Inside each tubular positive plate of a battery cell, one conductor must run down the middle of 18 tubes and carry 11 A up to a strap. Heights are from the plate's support, x from its centreline. The cloth tubes are 8.2 mm across inside at 9.7 mm pitch, and run from 10 to 450 mm up; their upper ends must be closed. Below, a plastic bar with 3.7 mm bores is pushed on with up to 3.7 kN and must stay on; each bore widens to 4.6 mm below a ledge at 12.2 mm. The bar's stubs stand in the tubes up to 18 mm, and over the last 3 mm each bore flares to a funnel 6 mm across. The strap's top is at 508 mm, and its 6.4 mm wide slot has its straight part from x = 14 to 36 mm. The shop may not handle lead, and the first build stays dry. 432,000 are needed a year.

Eighteen slim rods on one bar are a job for pressure die casting, parted in the plate's plane. The metal is zinc, as lead is barred; it must never meet the acid.

The spines are 3.7 mm across flats, to fit the bar's bores. Each carries 0.62 A in 11.3 mm². When the bar is pushed on, 3,700/18 = 206 N gives 18 MPa. Buckling is the greater risk: with 10.3 mm⁴ and 85 GPa, a spine left free over some 420 mm bows at about 100 N. So the tubes must be clamped between grooved plates while the bar goes on. The fins then hold each spine every 108 mm in either direction, and it bears about 740 N.

Eight thin fins on each spine, 8 mm across and set crosswise in turn, centre it in the 8.2 mm tube. At the top an 8.5 mm shoulder stretches the cloth and closes it.

The tips are pointed to find their bores. Behind each point a barb 3.9 mm across passes the bore and catches under the ledge.

The top bar is 6 mm thick and rises to a lug 22 mm wide, which gives 132 mm² for the 11 A. A pad on the bar takes the sprue.

The part in FreeCAD (millimetres):

```python
"""Spine grid."""

import math

import FreeCAD as App
import Part
from FreeCAD import Vector

PLATE_W, PLATE_H = 174, 458
TOP_BAR_H, TOP_BAR_RISE = 8, 6
LUG_X, LUG_W, LUG_H = 25, 22, 508
FOOT_H = 10
TUBES = 18
TUBE_PITCH = 9.7
TUBE_BORE = 8.2
SIDES = 8  # round tubes, spines and stubs are eight-sided here, sized across flats
SPINE_D = 3.7
SPINE_BAR_T, SHOULDER_L, CONE_L, GATE_PAD = 6, 12, 10, (13, 5)
FINS, FIN_PITCH, FIN_SPAN, FIN_L, FIN_T = 8, 54, 8, 16, 1.2
TIP_Z, TIP_D, TIP_L, TIP_BARB, BARB_L = 8, 1.4, 4, 0.1, 0.4
STUB_H = 8
FUNNEL_D = 6
FIN_Z = FOOT_H + STUB_H + FIN_L / 2 * (1 - FUNNEL_D / FIN_SPAN)  # the lowest fins stand in the bottom bar's funnels
TUBE_STRETCH = 0.3  # of the cloth, over shoulders and stubs
TUBE_XS = [(k - (TUBES - 1) / 2) * TUBE_PITCH for k in range(TUBES)]


def top_bar_outline(side):
    """Top bar and lug of a plate; side is -1 for negative, 1 for positive."""
    left, right, neck = side * LUG_X - LUG_W / 2, side * LUG_X + LUG_W / 2, PLATE_H + TOP_BAR_RISE
    return [(PLATE_W / 2, PLATE_H), (right, neck), (right, LUG_H), (left, LUG_H), (left, neck), (-PLATE_W / 2, PLATE_H)]


def tube_section(across, z):
    radius = across / 2 / math.cos(math.pi / SIDES)
    angles = [(2 * k + 1) * math.pi / SIDES for k in range(SIDES)]
    points = [Vector(radius * math.cos(a), radius * math.sin(a), z) for a in angles]
    return Part.makePolygon(points + points[:1])


def stepped_rod(*steps):
    """A rod along Z through these pairs of height and size."""
    return Part.makeLoft([tube_section(across, z) for z, across in steps], True, True)


def upright_plate(outline, thickness):
    """A plate with this outline in XZ, centred on y = 0."""
    points = [Vector(x, -thickness / 2, z) for x, z in outline]
    return Part.Face(Part.makePolygon(points + points[:1])).extrude(Vector(0, thickness, 0))


top, shoulder, neck, barb = PLATE_H - TOP_BAR_H, TUBE_BORE + TUBE_STRETCH, TIP_Z + TIP_L, SPINE_D + 2 * TIP_BARB

# its pointed tip is barbed, and catches in the bottom bar, which is pushed on warm
rod = stepped_rod((TIP_Z, TIP_D), (neck - BARB_L, barb), (neck - 0.1, barb), (neck, SPINE_D),
                  (top - SHOULDER_L - CONE_L, SPINE_D), (top - SHOULDER_L, shoulder), (top, shoulder))
fins = []
for k in range(FINS):  # fins, crosswise in turn, centre the spine in its tube
    z = FIN_Z + k * FIN_PITCH
    fin = upright_plate([(FIN_SPAN / 2, z), (0, z + FIN_L / 2), (-FIN_SPAN / 2, z), (0, z - FIN_L / 2)], FIN_T)
    fins.append(fin if k % 2 else fin.rotated(Vector(0, 0, 0), Vector(0, 0, 1), 90))
spine = rod.multiFuse(fins)

bar = upright_plate([(-PLATE_W / 2, top), (PLATE_W / 2, top)] + top_bar_outline(1), SPINE_BAR_T)
gate_pad = Part.makeBox(GATE_PAD[0], shoulder / 2, GATE_PAD[1],
                        Vector(-GATE_PAD[0] / 2, 0, top + TOP_BAR_H / 2 - GATE_PAD[1] / 2))
grid = bar.multiFuse([gate_pad] + [spine.translated(Vector(x, 0, 0)) for x in TUBE_XS])

result = grid
Part.show(result)
```
